This gear drives the last planetary stage in a wheel hub. It takes 1,910 N m at peak from a carrier and hands it to three planets.

Datum: the end away from the motor, which runs against a bronze ring, 35 to 62 mm across.
- Planets: module 3, 31 teeth, shifted by 0.25, on a radius of 78.75 mm. Their faces run from 0.7 to 46.3 mm. The sun needs 21 teeth.
- Carrier: from 69.5 to 84.5 mm, with a broached bore that fits 21 teeth of module 3 cut down to between 58.2 and 64.2 mm across. It has to be stopped from sliding toward the planets.
- A bronze washer closes the far end at 83.3 mm.
- A 25 mm shaft runs through the middle at up to 2,000 rpm, in two needle bearings 25 × 32 × 20.

Oil bath. One per hub, 200 a year.

Each planet takes 1,910/(3 × 0.0315 m) = 20.2 kN. Over 45.6 mm of face that is about 450 MPa at the tooth root, so the gear is 16MnCr5, turned from bar, hobbed and case-hardened.

The same 21 teeth serve twice. They run the full 83.1 mm, which leaves 0.2 to the washer. Up to 69.2 mm they have their full 69 mm tip diameter. Beyond that they are turned down to 63.6 and become the spline for the carrier. The step is the carrier's stop, with 0.3 mm of play, and no separate spline has to be cut.

The bore is ground to 31.97 mm, so the needle bearings' cups press in. Between it and the tooth roots, 55.5 mm across, nearly 12 mm of wall remains. The teeth are cut with 0.14 mm of backlash, as the flanks aren't ground after the quench.

CAD program (CadQuery, mm):

```python
"""Output sun."""

import math
import cadquery as cq

MODULE, TEETH, BACKLASH = 3, 21, 0.14
ADDENDUM, DEDENDUM = 1, 1.25
STUB_ADDENDUM = 0.1  # the teeth, turned down to carry the carrier that the sun drives
END_PLAY = 0.4
NEEDLE_FIT = 0.03
NEEDLE_D = 32
STAGE_2_START, STAGE_3_START = 55, -30
WASHER_T = 1
CARRIER_2_T = 15
CARRIER_2_Z = STAGE_2_START - WASHER_T - CARRIER_2_T
CHEEK_IDLE = STAGE_3_START - WASHER_T
THRUST_RING = (35, 62, 3)
THRUST_SUNK, SUN_WASHER_SUNK, SHOULDER_PLAY = 2.5, 1.2, 0.3  # how deep the bronze ring and the washer lie in their recesses; the carrier's play at the step
THRUST_Z = CHEEK_IDLE - THRUST_SUNK
SUN_3_Z = THRUST_Z + THRUST_RING[2]
EDGE = 0.3  # lead-in chamfer


def polar(r, angle):
    return (r * math.cos(math.radians(angle)), r * math.sin(math.radians(angle)))


def tip_d(addendum):
    return MODULE * (TEETH + 2 * addendum)


def root_d():
    return MODULE * (TEETH - 2 * DEDENDUM)


def teeth():
    """The outline of the spur gear, the first tooth on +x: 20 degree involutes, radial under the base circle."""
    pitch_r, pressure = MODULE * TEETH / 2, math.radians(20)
    base_r, low_r, tip_r = pitch_r * math.cos(pressure), root_d() / 2, tip_d(ADDENDUM) / 2
    mid_r = base_r + (tip_r - base_r) * 0.5**1.3
    thickness = MODULE * math.pi / 2 - BACKLASH
    pitch = 360 / TEETH

    def involute(angle):
        return math.tan(angle) - angle

    def half(r):
        return math.degrees(thickness / (2 * pitch_r) + involute(pressure) - involute(math.acos(min(base_r / r, 1))))

    outline = cq.Workplane("XY").moveTo(*polar(low_r, -half(low_r)))
    for tooth in range(TEETH):
        angle = tooth * pitch
        outline = (
            outline.lineTo(*polar(base_r, angle - half(base_r)))
            .threePointArc(polar(mid_r, angle - half(mid_r)), polar(tip_r, angle - half(tip_r)))
            .threePointArc(polar(tip_r, angle), polar(tip_r, angle + half(tip_r)))
            .threePointArc(polar(mid_r, angle + half(mid_r)), polar(base_r, angle + half(base_r)))
            .lineTo(*polar(low_r, angle + half(low_r)))
            .threePointArc(polar(low_r, angle + pitch / 2), polar(low_r, angle + pitch - half(low_r)))
        )
    return outline.close()


# z = 0 is the end that lies at SUN_3_Z; the carrier stops on the shoulder where the full teeth begin
shoulder = CARRIER_2_Z - SUN_3_Z - SHOULDER_PLAY
end = CARRIER_2_Z + CARRIER_2_T - SUN_WASHER_SUNK - SUN_3_Z - END_PLAY / 2

blank = (
    cq.Workplane("XY")
    .circle(tip_d(ADDENDUM) / 2)
    .extrude(shoulder)
    .faces(">Z")
    .edges()
    .chamfer(EDGE)
    .faces(">Z")
    .workplane()
    .circle(tip_d(STUB_ADDENDUM) / 2)
    .extrude(end - shoulder)
    .faces(">Z")
    .workplane()
    .hole(NEEDLE_D - NEEDLE_FIT)
    .faces("<Z or >Z")
    .edges()
    .chamfer(EDGE)
    .rotate((0, 0, 0), (0, 0, 1), 180)  # the seam of the round falls in a tooth space
)

result = blank.intersect(teeth().extrude(end), clean=False)
```
